A spinning chuck must grip plastic screw caps without marking them, and let go when it lifts. This is the piece that touches the cap.

The usual cap is 40 mm across its ribbed rim; others run from 34 to 44 mm. The chuck comes down with 160 N, at most 200 N, and turns the cap to 2 N m, at most 3.

Your part sits in a pocket 54 mm across and 16.5 mm deep, behind a 52 mm lip at the mouth. In the pocket's floor there are three 6 mm holes, 4.5 mm deep, evenly spaced on a 22 mm radius. The last 1 mm of the pocket before the floor is only 52 mm wide. It must be replaceable by hand. Syrup gets on it. 24 a year.

A cone suits every cap size and multiplies the push. At 30 degrees to the axis, 160 N becomes 320 N on the rim, and with friction of 0.5 at 20 mm radius that holds 3.2 N m. A 34 mm cap is held with 2.7 N m, enough for the usual 2 but not for 3. A steeper cone would grip harder but tend to keep the cap.

The cone runs from 45.8 to 32.5 mm, so the 40 mm rim meets it 10 mm inside the mouth. Below, it opens to 46.5 mm as a lead-in.

The material is NBR rubber, soft enough to snap in behind the lip. Outside it is 54.6 mm at the mouth and 54.2 mm at the back, a slight press in the pocket and also the draft for the mould. A 2.2 mm chamfer at the back clears the narrow part. Three 6 mm lugs, 4 mm long, stop it from turning: 3 N m / (3 x 22 mm) = 45 N each.

For 24 a year a two-plate mould that parts at the mouth is enough.

The model, in build123d:

```python
"""Chuck insert. A rubber cone that grips the ribbed rim of a cap of 33 to 45 mm, and is wide enough to let go of it."""

import math
from build123d import *

def polar(r, angle, z=0):
    return (r * math.cos(math.radians(angle)), r * math.sin(math.radians(angle)), z)


INSERT_D = 54
INSERT_H = 16.5
LUG_D = 6
LUG_H = 4
LUG_R = 22
LUGS = 3
CAP_D, CAP_SEAT, CONE_ANGLE = 40, 10, 30  # the cap's rim meets the cone 10 mm inside its mouth
INSERT_OUTSIDE = ((INSERT_D + 0.6, 0), (INSERT_D + 0.2, INSERT_H, 2.2))
ABOVE = (Align.CENTER, Align.CENTER, Align.MIN)


def around(count, start=0):
    return [start + 360 * k / count for k in range(count)]


def outline(*points, plane=Plane.XY, radius=0):
    """A closed sketch through points; a third number on a point chamfers that corner."""
    corners = []
    for before, point, after in zip(points[-1:] + points[:-1], points, points[1:] + points[:1]):
        here = Vector(*point[:2])
        corners += [here + (Vector(*other[:2]) - here).normalized() * point[2] for other in (before, after)] if len(point) > 2 else [here]
    with BuildSketch(plane) as sketch:
        with BuildLine():
            Polyline(*[a for a, b in zip(corners, corners[1:] + corners[:1]) if (a - b).length > 1e-6], close=True)
        make_face()
        if radius:
            fillet(sketch.vertices(), radius)
    return sketch.sketch


def section(*points):
    """The half section (diameter, z, chamfer) of a round piece."""
    return outline(*[(d / 2, *rest) for d, *rest in points], plane=Plane.XZ)


cone = [(CAP_D + 2 * (CAP_SEAT - z) * math.tan(math.radians(CONE_ANGLE)), z) for z in (INSERT_H, CAP_SEAT / 2)]
with BuildPart() as insert:
    revolve(section((46.5, 0), *INSERT_OUTSIDE, *cone), Axis.Z)
    with Locations(*[polar(LUG_R, a, INSERT_H) for a in around(LUGS)]):
        Cone(LUG_D / 2, LUG_D / 2 - 0.1, LUG_H, align=ABOVE)

result = insert.part
```
